A 7 inch touch screen sits behind a window in a thin plastic cover and needs something to hold it there.

Datum: the window's centre, on the cover's underside; x toward the vehicle's middle.

- Window 104 (x) x 176 mm (y). The cover is 3 mm thick and may not be pierced. Its underside is slightly curved, by some 0.2 mm near the window's ends.
- The screen's body is 118 x 190 mm. Its ears lie 11.8 mm behind its front flange, with holes for M4 screws at x ±40, y ±104.
- A 3 mm foam gasket between flange and cover must be pressed to 2.2 mm.
- The screen weighs 0.55 kg and comes out from below.
- A button's nut reaches to y 114 near x = -42; a steel rail begins at x 74.
- Dry indoor use.
- 120 a year.

At 120 a year, with a top face that must follow a curved cover, printing in PA12 powder needs no tool and gives the curve for nothing. The part is a ring glued to the cover's underside, so no screw shows outside.

Its height sets the gasket: 11.8 mm from flange to ears plus 2.2 mm of pressed foam makes 14 mm. When the ears meet the ring, the foam is squeezed by 0.8 mm and no further.

The opening, 119 x 191 mm, passes the screen's body with 0.5 mm all round. The long sides are only 5.5 mm thick, which keeps the ring to 130 mm and clear of the rail. The ends are 16.5 mm thick, because the screws sit there. They stop at 112 mm, 2 mm short of the button's nut. Four holes, 5 mm wide and 9 mm deep, take melted-in M4 inserts, since the screen will be unscrewed for service.

CAD program (build123d, mm):

```python
"""Screen frame. The origin is the window's centre on the cover's outer face, 3 mm above the brief's datum; z points out of the cover."""

from functools import cache
from math import atan2, cos, degrees, pi, radians, sin, sqrt, tan
from build123d import *

PANEL_T = 1.9
DECK_L = 1200
DECK_W = 800
DECK_R = 50
FLANK, APEX, BOW_R, CORNER_R = 421, 772, 780, 100
BODY_Z, SHOULDER_Z, TOP_Z, EDGE_R = 181, 329, 339, 6
END_SEAM = 526
SHELL = 3
DRAFT = 1.1  # upright walls lean for the forming tool
SCREEN_X = -670
SCREEN_L = 104
SCREEN_W = 176
SCREEN_EARS = (80, 208)
SCREEN_DROP = 14
RAIL_TOP = TOP_Z - PANEL_T
SIDES = (-1, 1)
UP = (Align.CENTER, Align.CENTER, Align.MIN)


def grid(length, width):
    return [(i * length / 2, j * width / 2) for i in SIDES for j in SIDES]


def lean(height):
    return height * tan(radians(DRAFT))


def bow_points(offset=0, apex=APEX, flank=FLANK, bow=BOW_R, corner=CORNER_R):
    """The +y half of a bowed front: where the flank ends, the corner's middle, where the bow begins, and the apex."""
    bow_x, corner_y = bow - apex, flank - corner
    corner_x = bow_x - sqrt((bow - corner) ** 2 - corner_y ** 2)
    turn = atan2(corner_y, corner_x - bow_x)
    on_corner = [(corner_x + (corner + offset) * cos(a), corner_y + (corner + offset) * sin(a)) for a in (pi / 2, (pi / 2 + turn) / 2, turn)]
    return [*on_corner, (-apex - offset, 0)]


def bow(offset, z, tail, **sizes):
    """The plan of a bowed front at height z, closed at x = -tail."""
    a, b, c, d = bow_points(offset, **sizes)
    far, near = ([Vector(x, s * y, z) for x, y in ((-tail, a[1]), a, b, c, d)] for s in (1, -1))
    return Face(Wire([Edge.make_line(*far[:2]), Edge.make_three_point_arc(*far[1:4]), Edge.make_three_point_arc(far[3], far[4], near[3]),
                      Edge.make_three_point_arc(near[3], near[2], near[1]), Edge.make_line(near[1], near[0]), Edge.make_line(near[0], far[0])]))


CROWN = dict(apex=DECK_L / 2 + 6, flank=DECK_W / 2, bow=9000, corner=DECK_R)
CROWN_Z = RAIL_TOP + SHELL
LEDGE_SLOPE = degrees(atan2(CROWN_Z - SHOULDER_Z, APEX - CROWN["apex"]))
SCREEN_AT = Pos(SCREEN_X, 0, SHOULDER_Z + (APEX + SCREEN_X) * tan(radians(LEDGE_SLOPE))) * Rot(0, -LEDGE_SLOPE, 0)


@cache
def hood_room():
    """The room inside the end cover, placed as on the vehicle; its top is the cover's underside."""
    foot, tail, eaves = BODY_Z - 20, END_SEAM - 20, SHOULDER_Z - SHELL
    with BuildPart() as room:
        loft([bow(10, foot - 1, tail - 5), bow(-0.4, eaves, tail - 5), bow(-0.4, CROWN_Z - SHELL, tail - 5, **CROWN)], ruled=True)
        loft([bow(lean(SHOULDER_Z - z) - SHELL, z, tail) for z in (foot, CROWN_Z)], ruled=True, mode=Mode.INTERSECT)
        fillet([e for e in room.edges() if e.center().X < -tail - 1 and all(eaves < v.Z < SHOULDER_Z for v in e.vertices())], EDGE_R - SHELL)
    return room.part


@cache
def make_screen_frame():
    with BuildPart() as frame:
        with BuildSketch(Plane.XY.offset(-SCREEN_DROP - SHELL)):
            RectangleRounded(SCREEN_L + 26, SCREEN_EARS[1] + 16, 8)
            RectangleRounded(SCREEN_L + 15, SCREEN_W + 15, 4, mode=Mode.SUBTRACT)
        extrude(amount=SCREEN_DROP + 10)
        add(SCREEN_AT.inverse() * hood_room(), mode=Mode.INTERSECT)
        with Locations(*[(x, y, -SCREEN_DROP - SHELL) for x, y in grid(*SCREEN_EARS)]):
            Cylinder(2.5, 9, align=UP, mode=Mode.SUBTRACT)
    return frame.part


result = make_screen_frame()
```
